Right side wall of a clockwork toy tank's hull, 20 a year. Positions are mm forward of the rear axle/above the floor; depths run outward from the inner face; angles run from forward, upward.

- Axles, 7 mm: 0/32.2, 75/32.2. Side pin, 4.6: 0.5/63.1.
- Tenons, 3 deep: 6×2.4 at 29/63.8 and 72/63.8; 3×5 at -5.2/59.3.
- Tie, 6×4, at 74/24.4, 5.6 deep; 0.7 barb, forward, at 4.2.
- Belly plate, 1.5 thick, 1.2 deep, 1.3 inside the line 12/19, 18/13, 74/13, 86/26, 79.8/62.4.
- Motor lid, 2.2 thick, flush: wrapped round radius 19 at 39/42.5 and 4.6 at 20/23.5, 62.4/30.7, 65.2/47.1, 13.8/51.1; cleared 14.6 round the rear axle.
- Winding hub, 17 mm, at 39/42.5: flange radius 9.8, 75° lug radius 13.6, 2.4–4.6 deep. A loose 59° slider, as thick, radius 17.6, rests at 240–300°. The hub turns 450°, then stops against 1.5 N m.
- Sprocket hubs, 11.6 mm, turn with the axles from 6.4 out. Track pins pass 9 out.

The wall has to locate nearly everything in the hull and also stop a strong hand. I make it 6 mm thick, which leaves 0.4 mm to the sprocket hubs and 3 mm to the track pins, and print it in PLA with the outer face down, so the pockets open upward.

The lid's pocket is 2.4 deep. Behind it a race of 17.9 radius goes to 4.9, leaving a 1.1 skin. The hub passes through a 17.8 hole in that skin, which overlaps its flange by 0.9 and shuts it in.

Two turns less both lugs and twice the slider's 60°, play included, must leave 450°. That makes the wall lug 75° wide, from 165° to 240°. It meets the slider from radius 14.1 to 17.6 over at least 1.8 mm, with the motor shifted 0.2 toward the other wall, so 1.5 N m presses it with 95 N, or 15 MPa.

Axle bores are drilled to 7.3. Mortises are 3.4 deep, so the tenons never bottom. The tie's slot goes right through and widens outside for the barb, where a screwdriver can free it.

CAD program (CadQuery, mm):

```python
"""Right wall. X runs forward from the rear axle, Y up from the floor and Z outward from the inner face."""

import math
import cadquery as cq

SLIP = 0.2  # pushed on by hand
RUN = 0.3  # turns freely
LEAD = 0.4  # lead-in chamfer
PIN_D = 4.6
PITCH = 15
LINKS = 22
LINK_D = 8.5
POCKETS = 12
PITCH_R = PITCH / 2 / math.sin(math.pi / POCKETS)
RUN_RISE = PITCH_R * math.cos(math.pi / POCKETS)
WHEELBASE = (LINKS - POCKETS) * PITCH / 2
AXLE_Z = RUN_RISE + LINK_D / 2
AXLE_D = 7
AXLE_BORE = AXLE_D + RUN
WALL_T = 6
HULL_TOP = 67
HULL_BOTTOM = 22.5
HULL_REAR = -8
HULL_FRONT = 79  # at the top
HULL_FLARE = 4  # the rear end reaches so much further at the bottom
KEEL_Z = 13
KEEL_Y = (18, 74)
NOSE = (86, 26)
WALL_CHAMFER = (2.3, 3.3)
SEAM = 0.5  # chamfer of the upright edges at the rear
HULL_PIN_AT = (0.5, 63.1)
TENON_YS = (29, 72)
TENON = (6, 3, 2.4)  # long, deep, thick
TIE_AT = (74, 24.4)  # a bar that snaps into both walls
TIE = (6, 4)  # wide, thick
TIE_BARB = 0.7
TIE_RECESS = 2
BELLY_T = 1.5  # a plate that closes the underside and the nose
BELLY_INSET = 1.3
BELLY_REAR = 12
BELLY_GROOVE = 1.4
PANEL_BOTTOM = 56.8
PANEL_TENON = (-5.2, 3, 5)  # middle, length, height
COVER_UNDER = 62.6
CENTRE_PLAY = 0.4
AXLE_GEAR = (2, 12, 0, 28, 19)
OUTPUT_GEAR = (2, 11, 0.15, 27, 17.6)
GREAT_WHEEL = (1.5, 27, -0.1, 43.8, 36.4)
PINION = (1.5, 8, 0.35, 15.8, 8.6)  # of the output shaft and of the compound gear
COMPOUND_WHEEL = (1.25, 19, 0.05, 26.9, 20.6)
ESCAPE_PINION = (1.25, 7, 0.25, 11.6, 5.8)
TIP_ROOM = 0.6  # between teeth and what stands still
FRAME_T = 2.2  # frame and lid lie in pockets of the walls
FRAME_POCKET = FRAME_T + SLIP
FRAME_EDGE = 4.6  # round each post
FRAME_R = 19  # round the arbor
ARBOR_AT = (39, 42.5)
COMPOUND_BEARING = 10  # seen from the arbor
ESCAPE_BEARING = -100  # seen from the compound gear
STRIP_T = 1.25
COIL_R = 22.3  # middle of the strip at the eye
EYE_D = 10
EYE_BEARING = 225
STOP_LUG = 75  # degrees, each lug
STOP_BEARING = 240
STOP_SKIN = 1.1
WALL_LUG_R = 14.1
RACE_R = 17.9
HUB_D = 17


def polar(radius, angle, origin=(0, 0)):
    return (origin[0] + radius * math.cos(math.radians(angle)), origin[1] + radius * math.sin(math.radians(angle)))


def bearing(origin, point):
    return math.degrees(math.atan2(point[1] - origin[1], point[0] - origin[0]))


def centres(driver, follower):
    return driver[0] * (driver[1] + follower[1]) / 2 + CENTRE_PLAY


def apex(left, right, from_left, from_right):
    """The corner of a triangle that lies above its base."""
    base = math.dist(left, right)
    rise = math.degrees(math.acos((from_left**2 + base**2 - from_right**2) / (2 * from_left * base)))
    return polar(from_left, bearing(left, right) + rise, left)


REAR_AT = (0, AXLE_Z)
FRONT_AT = (WHEELBASE, AXLE_Z)
OUTPUT_AT = apex(REAR_AT, ARBOR_AT, centres(AXLE_GEAR, OUTPUT_GEAR), centres(GREAT_WHEEL, PINION))
COMPOUND_AT = polar(centres(GREAT_WHEEL, PINION), COMPOUND_BEARING, ARBOR_AT)
ESCAPE_SPACING = centres(COMPOUND_WHEEL, ESCAPE_PINION)
ESCAPE_AT = polar(ESCAPE_SPACING, ESCAPE_BEARING, COMPOUND_AT)
EYE_R = COIL_R + (EYE_D - STRIP_T) / 2 + 0.2
EYE_AT = polar(EYE_R, EYE_BEARING, ARBOR_AT)


def taut_string(discs):
    """What a taut string encloses round discs (x, y, radius), given anticlockwise."""
    following = discs[1:] + discs[:1]
    normals = [bearing(a, b) - math.degrees(math.acos((a[2] - b[2]) / math.dist(a[:2], b[:2]))) for a, b in zip(discs, following)]
    string = cq.Workplane("XY").moveTo(*polar(discs[0][2], normals[0], discs[0]))
    for disc, normal, after in zip(following, normals, normals[1:] + normals[:1]):
        start, middle, end = (polar(disc[2], normal + k * ((after - normal) % 360), disc) for k in (0, 0.5, 1))
        string = string.lineTo(*start).threePointArc(middle, end)
    return string.close()


def hull_outline():
    return (
        cq.Workplane("XY")
        .polyline([
            (HULL_REAR - HULL_FLARE, HULL_BOTTOM),
            (KEEL_Y[0] + KEEL_Z - HULL_BOTTOM, HULL_BOTTOM),
            *[(y, KEEL_Z) for y in KEEL_Y],
            NOSE,
            (HULL_FRONT, HULL_TOP),
            (HULL_REAR, HULL_TOP),
        ])
        .close()
    )


def belly_strip(depth, grow=0):
    """A strip that follows the hull's outline, from the axle gears up to the engine cover."""
    outer = hull_outline().offset2D(-(BELLY_INSET - grow), "intersection").extrude(depth)
    inner = hull_outline().offset2D(-(BELLY_INSET + BELLY_T + grow), "intersection").extrude(depth)
    reach = (
        cq.Workplane("XY", origin=(BELLY_REAR - grow, 0, 0))
        .rect(NOSE[0], COVER_UNDER - SLIP + grow, centered=False)
        .extrude(depth)
    )
    return outer.cut(inner).intersect(reach)


def frame_plate(depth, grow=0):
    corners = [(EYE_AT, FRAME_EDGE), (ESCAPE_AT, FRAME_EDGE), (COMPOUND_AT, FRAME_EDGE), (ARBOR_AT, FRAME_R), (OUTPUT_AT, FRAME_EDGE)]
    plate = taut_string([(*at, radius + grow) for at, radius in corners]).extrude(depth)
    # it passes the axle gears on its way in
    gears = cq.Workplane("XY").pushPoints([REAR_AT]).circle(AXLE_GEAR[3] / 2 + TIP_ROOM - grow).extrude(depth)
    return plate.cut(gears)


tenon_y, tenon_l, tenon_h = PANEL_TENON
mortise = TENON[1] + LEAD

wall = hull_outline().extrude(WALL_T).faces("<X").edges("#Z").chamfer(SEAM)

# bevel along the top
bevel = (
    cq.Workplane("YZ")
    .polyline([(HULL_TOP, WALL_T), (HULL_TOP, WALL_T - WALL_CHAMFER[0]), (HULL_TOP - WALL_CHAMFER[1], WALL_T)])
    .close()
    .extrude(2 * HULL_FRONT, both=True)
)
wall = wall.cut(bevel)

wall = (
    wall.pushPoints([REAR_AT, FRONT_AT])
    .circle(AXLE_BORE / 2)
    .cutBlind(WALL_T)
    .faces("<Z")
    .edges("%CIRCLE")
    .chamfer(LEAD)
)
wall = wall.pushPoints([HULL_PIN_AT]).circle((PIN_D + RUN) / 2).cutBlind(WALL_T)

# mortises for the engine cover
wall = (
    wall.pushPoints([(y, COVER_UNDER + TENON[2] / 2) for y in TENON_YS])
    .rect(TENON[0] + RUN, TENON[2] + RUN)
    .cutBlind(mortise)
)
# and for the rear panel
wall = (
    wall.pushPoints([(tenon_y, PANEL_BOTTOM + tenon_h / 2)])
    .rect(tenon_l + RUN, tenon_h + RUN)
    .cutBlind(mortise)
)

wall = wall.cut(frame_plate(FRAME_POCKET, RUN / 2))  # pocket for the motor
wall = wall.cut(belly_strip(BELLY_GROOVE, RUN / 2))  # groove for the belly plate

# slot for the tie and recess for its barbs
wall = wall.pushPoints([TIE_AT]).rect(TIE[0] + RUN, TIE[1] + RUN).cutBlind(WALL_T)
recess = (
    cq.Workplane("XY", origin=(TIE_AT[0] + TIE_BARB, TIE_AT[1], WALL_T - TIE_RECESS))
    .rect(TIE[0] + RUN, TIE[1] + RUN)
    .extrude(TIE_RECESS)
)
wall = wall.cut(recess)

# race of the winding stop, with its lug
sweep = 360 - STOP_LUG
wall = (
    wall.moveTo(*ARBOR_AT)
    .lineTo(*polar(RACE_R, STOP_BEARING, ARBOR_AT))
    .threePointArc(polar(RACE_R, STOP_BEARING + sweep / 2, ARBOR_AT), polar(RACE_R, STOP_BEARING + sweep, ARBOR_AT))
    .close()
    .cutBlind(WALL_T - STOP_SKIN)
)
wall = wall.pushPoints([ARBOR_AT]).circle(WALL_LUG_R).cutBlind(WALL_T - STOP_SKIN)
wall = wall.pushPoints([ARBOR_AT]).circle(HUB_D / 2 + LEAD).cutBlind(WALL_T)

result = wall
```
